- This part holds the rear end of an elevator push rod's guide tube inside a model-sized aircraft's tail boom.
- The boom's shell is 1.2 mm thick. Here its outside is 37 mm wide and runs from 16.7 mm below the aircraft's datum line to 18.2 above, tapering slightly aft.
- Glass strips, 25 mm wide and 0.4 thick, are glued inside the shell along the top and bottom seams.
- The guide is a 7 mm carbon tube on the centre line, 1.5 mm below the datum line.
- A flat lead of three 1.2 mm cores passes 9 mm above the line.
- The elevator servo floats on the guide, so its push comes back here along the tube: 0.75 N m on a 9 mm arm, or 83 N.
- Needed: two a year.

The former must turn 83 N along a tube into the boom's shell. A flat plate across the boom does this, milled from polycarbonate sheet with a 2 mm cutter; a laser would char the sheet at this thickness, and could set it alight.

Thickness comes from the glue round the tube. At 4 mm the bond has π × 7 × 4 = 88 mm², so it sees 0.95 MPa; a 2 mm plate would double that. The hole is 7.2 mm, which leaves 0.1 mm all round for epoxy.

The outline fits the smaller rear face of the tapering boom, 0.15 mm inside the shell. At top and bottom it is relieved by another 0.55 mm over a width of 26 mm, so that it sits over the glass strips and can be glued to them too.

The lead has its own window, 10 by 5 mm with rounded corners. A web of 4.4 mm remains between it and the tube's hole.

CAD program (FreeCAD, mm):

```python
"""Anchor former."""

import math
import FreeCAD as App
import Part
from FreeCAD import Vector

GLUE = 0.15  # bond line
SEAM = 0.08  # trimming allowance on each edge of a formed shell
BELLY = 31
POD = [  # x, half width, keel, crown, widest line, fullness of the belly
    (3, 5.5, -5.5, 5.5, 0, 2), (8, 10, -8.5, 10, 0, 2), (20, 17, -12.5, 18, 1, 2.1), (45, 28, -17, 31, 2, 2.3), (95, 43.5, -23, 51, 5, 2.5),
    (150, 55, -26, 68, 7, 2.6), (201, 63.5, -28, 81, 9, 2.7), (276, 73, -30, 94.5, 11, 2.7), (333, 76.5, -BELLY, 101, 11, 2.7),
    (400, 77.5, -BELLY, 105.5, 11, 2.7), (460, 77.5, -30.5, 108, 11, 2.7), (510, 77, -30, 107, 11, 2.7), (560, 76.5, -29, 103, 11, 2.7),
    (620, 75, -27.5, 96, 11, 2.7), (715, 69, -25.5, 84, 11, 2.6), (800, 60, -24, 72.5, 10, 2.4), (945, 45, -21.5, 54, 8, 2.2),
    (1120, 31, -19, 35.5, 4, 2), (1294, 20, -17, 20, 0, 2), (1400, 14, -15.5, 12.5, -1.5, 2)]
POD_WALL = 1.2
POD_DRAFT = math.tan(math.radians(3))  # at crown and keel, where the halves part
TAPE_W, TAPE_T = 25, 0.4  # glass strips inside the seams, which also stiffen the boom
ANCHOR_X, ANCHOR_T = 1318, 4  # the former that holds the push rod's guide
TAIL_Z = -15.5
CRANK_ARM = 14
PUSH_Z = TAIL_Z + CRANK_ARM
GUIDE_D = 7


def between(rows, at):
    """The row at that place, on smooth curves that pass through the given rows and never overshoot them."""
    k = min(max(sum(row[0] <= at for row in rows) - 1, 0), len(rows) - 2)

    def slope(i, j):
        p, q = ((rows[n + 1][j] - rows[n][j]) / (rows[n + 1][0] - rows[n][0]) for n in (max(i - 1, 0), min(i, len(rows) - 2)))
        return 2 * p * q / (p + q) if p * q > 0 else 0

    h = rows[k + 1][0] - rows[k][0]
    t = (at - rows[k][0]) / h
    return [(1 - t) ** 2 * ((1 + 2 * t) * rows[k][j] + t * h * slope(k, j)) + t * t * ((3 - 2 * t) * rows[k + 1][j] + (t - 1) * h * slope(k + 1, j)) for j in range(1, len(rows[0]))]


def steps(first, last, count):
    return [first + (last - first) * k / count for k in range(count + 1)]


def curve(points, first_way, last_way):
    """A spline with evenly spaced knots."""
    last = len(points) - 1
    ways, shares = [first_way], [0]
    for k in range(1, last):
        share = 1 / (4 - shares[-1])
        ways.append(((points[k + 1] - points[k - 1]) * 3 - ways[-1]) * share)
        shares.append(share)
    ways.append(last_way)
    for k in range(last - 1, 0, -1):
        ways[k] = ways[k] - ways[k + 1] * shares[k]

    poles = [points[0]]
    for k in range(last):
        poles += [points[k] + ways[k] * (1 / 3), points[k + 1] - ways[k + 1] * (1 / 3)]
    poles.append(points[-1])
    spline = Part.BSplineCurve()
    spline.buildFromPolesMultsKnots(poles, [4] + [2] * (last - 1) + [4], [float(k) for k in range(last + 1)], False, 3)
    return spline.toShape()


def pod_sizes(x, inset=0):
    sizes, ahead, behind = between(POD, x), between(POD, x - 0.2), between(POD, x + 0.2)
    return [v + way * inset * math.hypot(1, (b - a) / 0.4) for v, way, a, b in zip(sizes, (-1, 1, -1, 0, 0), ahead, behind)]


def pod_point(sizes, angle):
    """y and z on the starboard outline; the angle runs from 0 at the crown to pi at the keel."""
    half, keel, crown, widest, full = sizes
    s, c = abs(math.sin(angle)), math.cos(angle)
    n, rise = (2, crown - widest) if c > 0 else (full, widest - keel)
    k = (s ** n + abs(c) ** n) ** (-1 / n)
    return SEAM + (half - SEAM) * s * k, widest + (rise - POD_DRAFT * half * s * k) * c * k


def pod_curve(sizes, side):
    """The outline from crown to keel, on the side of positive (1) or negative (-1) y."""
    fine = []
    for angle in steps(0, math.pi, 360):
        y, z = pod_point(sizes, angle)
        fine.append(Vector(side * y, z, 0))
    run = [0]
    for a, b in zip(fine, fine[1:]):
        run.append(run[-1] + (b - a).Length)
    points = [fine[0]]
    for s in steps(0, run[-1], 16)[1:-1]:
        i = sum(r <= s for r in run) - 1
        points.append(fine[i] + (fine[i + 1] - fine[i]) * ((s - run[i]) / (run[i + 1] - run[i])))
    points.append(fine[-1])
    ways = [Vector(way * side, -POD_DRAFT, 0).normalize() * (run[-1] / 16) for way in (1, -1)]
    return curve(points, *ways)


def frame_outline(x, thickness, play=GLUE):
    """What fits inside the shell at both faces of a flat frame; the sketch has the aircraft's y and z."""
    a, b = pod_sizes(x, POD_WALL + play), pod_sizes(x + thickness, POD_WALL + play)
    sizes = [min(a[0], b[0]), max(a[1], b[1]), min(a[2], b[2]), (a[3] + b[3]) / 2, min(a[4], b[4])]
    left, right = pod_curve(sizes, -1), pod_curve(sizes, 1)
    keel = Part.makeLine(left.Vertexes[-1].Point, right.Vertexes[-1].Point)
    crown = Part.makeLine(right.Vertexes[0].Point, left.Vertexes[0].Point)
    return Part.Face(Part.Wire([left, keel, right, crown]))


x = ANCHOR_X
thick = ANCHOR_T
play = GLUE
up = Vector(0, 0, thick)

frame = frame_outline(x, thick, play).extrude(up)

# reliefs for the seam tapes
relief = Part.makeBox(TAPE_W + 1, 170, thick + 2, Vector(-TAPE_W / 2 - 0.5, -40, -1))
frame = frame.cut(relief)
frame = frame.fuse(frame_outline(x, thick, play + GLUE + TAPE_T).extrude(up)).removeSplitter()

hole = Part.makeCylinder((GUIDE_D + 0.2) / 2, thick + 2, Vector(0, PUSH_Z, -1))
window = Part.makeBox(10, 5, thick + 2, Vector(-5, 6.5, -1))
window = window.makeFillet(2, [e for e in window.Edges if e.BoundBox.ZLength > 1])

result = frame.cut(hole).cut(window).removeSplitter()
Part.show(result)
```
